A mains circuit board lies flat above the earthed steel floor of a PDU. We want a sheet of insulation between them, so that a loose strand or a long solder tail cannot reach the steel. One per unit, 4,000 a year.

Datum: board centre, on the floor's upper face; x along the case, y toward its back.
- Board: 130 x 60, its underside 7 above the floor.
- Four standoffs, 4.2 across, rise from the floor at x = ±60, y = ±25. They are already in place when the sheet goes in.
- The cover's lip later lies on the floor from y = 31 on.
- A ribbon clamp stands on the floor from x = 78 on, and a terminal block ends at x = -105.

240 V, air up to 45 °C, no load. It must stay put without extra fasteners.

A flat film is enough, as nothing presses on it. I take self-adhesive polycarbonate, 0.5 thick and flame-retardant, which sticks to the floor and takes only 0.5 of the 7 mm below the board.

It should reach past the board on all sides. Along the case there is room, so it is 136 long, 3 beyond the board at each end, and still clear of clamp and terminal block. Toward the back the cover's lip begins 1 mm behind the board's edge. A width of 61 covers the board by 0.5 and leaves 0.5 to the lip.

The four holes are 5 across. That gives 0.4 round each standoff, so the film drops over all four by hand without being stretched, and little steel is left bare.

The outline is a plain rectangle with round holes, which a cheap steel-rule die cuts in one stroke. It fits either way round.

The model, in FreeCAD:

```python
"""Barrier."""

import FreeCAD as App
import Part
from FreeCAD import Vector

METER_BOARD = dict(at=(15, 68), holes=[(x, y) for x in (-45, 75) for y in (43, 93)])
BARRIER, BARRIER_T, BARRIER_HOLE = (136, 61), 0.5, 5


def on_board(board, at):
    return at[0] - board["at"][0], at[1] - board["at"][1]


board = METER_BOARD
size = BARRIER
hole = BARRIER_HOLE
thickness = BARRIER_T

plate = Part.makeBox(size[0], size[1], thickness, Vector(-size[0] / 2, -size[1] / 2, 0))
holes = [
    Part.makeCylinder(hole / 2, thickness + 2, Vector(*on_board(board, at), -1))
    for at in board["holes"]
]

result = plate.cut(holes)
Part.show(result)
```
